- Job: the grip on one side of a folding pocket knife. It covers a steel liner and seats the pivot and screws.
- Datum: pivot axis on the liner's face; X to the tail, Y to the spine.
- Liner outline: X -11.6 to 79.2, Y ±9.5. The tail slants at 40° from the spine at X 63 to a 3.7 mm round about (75.5, -5.8).
- The thumb reaches a lock through the liner's belly relief, X 3.3 to 25.5, 1 mm deep.
- Pivot: 4 mm shaft, and a loose ring 9 mm across and 2 high whose underside sits 1 mm above the liner.
- Two M2 x 3 screws at (61, 5.6) and (75.5, -5.8), heads 3.8 x 1.55, tightened to 0.15 Nm. Their threads start 0.1 below the liner's face and need 2 mm of engagement.
- A loose 2 mm pin at (-6, 0) ends 0.05 proud and must be kept in.
- Room: 4 mm above the liner.
- Blood, rain, rinsing. Dark green. 2,000 a year, no moulds.

With no mould to pay for, the scale is routed from canvas phenolic sheet, which is light and stands wet use. It follows the liner's outline, thumb relief included.

It is 2.7 mm thick at the middle and crowned by 1 mm toward spine and belly, with a 0.8 mm round along the edge for the hand. At the screws the surface is still about 2.35 mm high. Counterbores that leave 0.8 mm of laminate therefore bring the 1.55 mm heads level with it. They also give 3 - 0.8 - 0.1 = 2.1 mm of thread. At 0.15 Nm a screw pulls about 375 N, or 50 MPa under its head, so the torque shouldn't be raised.

The ring's counterbore is 9.1 mm across and leaves 1 mm. A blind recess, 2.2 mm across and 0.3 deep, caps the loose pin without clamping it.

CAD program (CadQuery, mm):

```python
"""Front scale."""

from math import radians, tan
import cadquery as cq

LENGTH, HEIGHT = 91, 19
TOP = HEIGHT / 2
NOSE_X, NOSE_Y, NOSE_BACK, CORNER_R = -11.8, 3.3, 4.2, 2
TAIL_X, TAIL_R, TAIL_ANGLE = NOSE_X + LENGTH, 3.7, 40
RELIEF_FROM, RELIEF_TO, RELIEF_DEPTH, RELIEF_RUN, RELIEF_R = 3.3, 25.5, 1, 2, 3
SCREWS = [(61, 5.6), (TAIL_X - TAIL_R, TAIL_R - TOP)]
SCALE = 2.7
CROWN, SCALE_EDGE_R = 1, 0.8
CROWN_R = (TOP**2 + CROWN**2) / (2 * CROWN)
SEAT, SCREW_SEAT = 1, 0.8  # laminate left under collars and under screw heads
PIVOT = 4
COLLAR_D = 9
SLIP = 0.1  # play of the collar in its seat and of the pivot in its hole
SCREW_BORE = 4
SCREW_HOLE = 2.2
PIN_ORBIT = 6
PIN_RECESS_D = 2.2
PIN_RECESS = 0.3


def rounded(corners):
    """A sketch through corners (x, y, radius)."""
    points = [c[:2] for c in corners]
    shape = cq.Sketch().polygon(points + points[:1])
    for x, y, r in corners:
        if r:
            shape = shape.reset().vertices(cq.selectors.NearestToPointSelector((x, y, 0))).fillet(r)
    return shape.reset()


def handle_outline(relief):
    slope = tan(radians(TAIL_ANGLE))
    point = SCREWS[1][0] + TAIL_R / tan(radians(TAIL_ANGLE / 2))
    notch = [(RELIEF_FROM, -TOP, CORNER_R), (RELIEF_FROM + RELIEF_RUN, RELIEF_DEPTH - TOP, RELIEF_R),
             (RELIEF_TO - RELIEF_RUN, RELIEF_DEPTH - TOP, RELIEF_R), (RELIEF_TO, -TOP, CORNER_R)]
    return rounded([(NOSE_X, NOSE_Y, CORNER_R), (NOSE_X + NOSE_BACK, -TOP, CORNER_R), *(notch if relief else []),
                    (point, -TOP, TAIL_R), (point - HEIGHT / slope, TOP, CORNER_R), (NOSE_X + NOSE_BACK, TOP, CORNER_R)])


relief = True

crown = cq.Workplane("YZ").center(0, SCALE - CROWN_R).circle(CROWN_R).extrude(LENGTH, both=True)
pin_recess = cq.Workplane("XY").moveTo(-PIN_ORBIT, 0).circle(PIN_RECESS_D / 2).extrude(PIN_RECESS)

result = (
    cq.Workplane("XY")
    .placeSketch(handle_outline(relief))
    .extrude(SCALE + 1)
    .intersect(crown)
    .faces(">Z")
    .edges()
    .fillet(SCALE_EDGE_R)
    .copyWorkplane(cq.Workplane("XY", origin=(0, 0, SCALE + 1)))
    .pushPoints([(0, 0)])
    .cboreHole(PIVOT + SLIP, COLLAR_D + SLIP, SCALE + 1 - SEAT)
    .copyWorkplane(cq.Workplane("XY", origin=(0, 0, SCALE + 1)))
    .pushPoints(SCREWS)
    .cboreHole(SCREW_HOLE, SCREW_BORE, SCALE + 1 - SCREW_SEAT)
    .cut(pin_recess)
)
```
